A welded steel box, 450 x 670 mm outside, must stay dry under 20 m of water. Design the seat between its walls and its bolted lid.

The walls are 8 mm thick, the rear one 20 mm. The lid measures 496 x 716 mm and has twenty M6 bolts, 11 mm in from its edge: seven along each long side at 115.7 mm pitch, and three across each end at 118.5 mm. The gasket is a rubber frame 10 mm wide and 5 mm thick, 426 x 646 mm inside, so it lies over the walls; it wants squeezing by a fifth.

A valve block with its pipes, about 620 mm long, is lowered in through the opening. The water pushes the lid down with some 55 kN. Remember that the welding will pull the box out of flat. We need 60 a year.

The seat is a flat frame of S355, 10 mm thick when finished. It is laser-cut to the lid's outline from 12 mm plate, which leaves 2 mm for facing off what the welding pulls out of flat. Its opening is 410 x 630 mm, which lets the 620 mm valve block through.

The gasket lies in a groove 4 mm deep. Lid and frame then meet metal to metal, and the 5 mm rubber is squeezed by exactly a fifth however hard the bolts are pulled. The groove is 16 mm wide, because squeezed rubber needs room to spread. Its inner edge matches the gasket's, so outside water presses the rubber against a wall. It runs over the box's walls and inside all the bolts, so no thread is a leak path.

The lid's load comes down beside the groove, on a land that reaches 12 mm inward from the side and front walls. Water at 0.2 MPa on half the 426 mm width puts 43 N on each millimetre of the long sides. The lid sags and rocks on the land's inner edge, so the bolts that hold it down outside the groove add their pull there: some 9 kN from a well-tightened M6, which at 115.7 mm pitch is 78 N per millimetre. Together these 121 N bend the 6 mm of steel under the groove to 6 x 121 x 12 / 6² = 242 MPa, two thirds of what S355 yields at.

Facing, grooving and tapping wait until the frame is welded on; done earlier, the weld would spoil them.

The model, in build123d:

```python
"""Lid rim."""

from build123d import *

SIDES = (-1, 1)
CUT = Mode.SUBTRACT
LID_W = 496
LID_L = 716
LID_OPENING = 43
LID_RIM_T = 10
LID_BOLT_EDGE = 11
GASKET_GROOVE = (16, 4)
GASKET_EDGE = 27
GASKET_R = 20
LID_BOLTS = ([(s * (LID_W / 2 - LID_BOLT_EDGE), k * (LID_L - 2 * LID_BOLT_EDGE) / 6) for s in SIDES for k in range(-3, 4)]
             + [(k * (LID_W - 2 * LID_BOLT_EDGE) / 4, s * (LID_L / 2 - LID_BOLT_EDGE)) for s in SIDES for k in (-1, 0, 1)])


def plate(size, holes=(), d=0, corner=0):
    """A rectangle of plate, on z = 0, with holes of one size."""
    with BuildPart() as part:
        with BuildSketch():
            RectangleRounded(*size[:2], corner) if corner else Rectangle(*size[:2])
            if holes:
                with Locations(*holes):
                    Circle(d / 2, mode=CUT)
        extrude(amount=size[2])
    return part.part


def rim_blank(t):
    with BuildPart() as part:
        add(plate((LID_W, LID_L, t), corner=8))
        add(plate((LID_W - 2 * LID_OPENING, LID_L - 2 * LID_OPENING, t), corner=15), mode=CUT)
    return part.part


def gasket_band(width, t):
    """It runs over the walls, inside all the bolts. Gasket and groove share the inner edge, against which the water presses."""
    with BuildPart() as part:
        with BuildSketch():
            for side, mode in ((2 * width - GASKET_GROOVE[0], Mode.ADD), (-GASKET_GROOVE[0], CUT)):
                RectangleRounded(LID_W - 2 * GASKET_EDGE + side, LID_L - 2 * GASKET_EDGE + side, GASKET_R + side / 2, mode=mode)
        extrude(amount=t)
    return part.part


with BuildPart() as part:
    add(rim_blank(LID_RIM_T))
    add(Pos(Z=LID_RIM_T - GASKET_GROOVE[1]) * gasket_band(*GASKET_GROOVE), mode=CUT)
    with Locations(*LID_BOLTS):
        Hole(6 / 2)

result = part.part
```
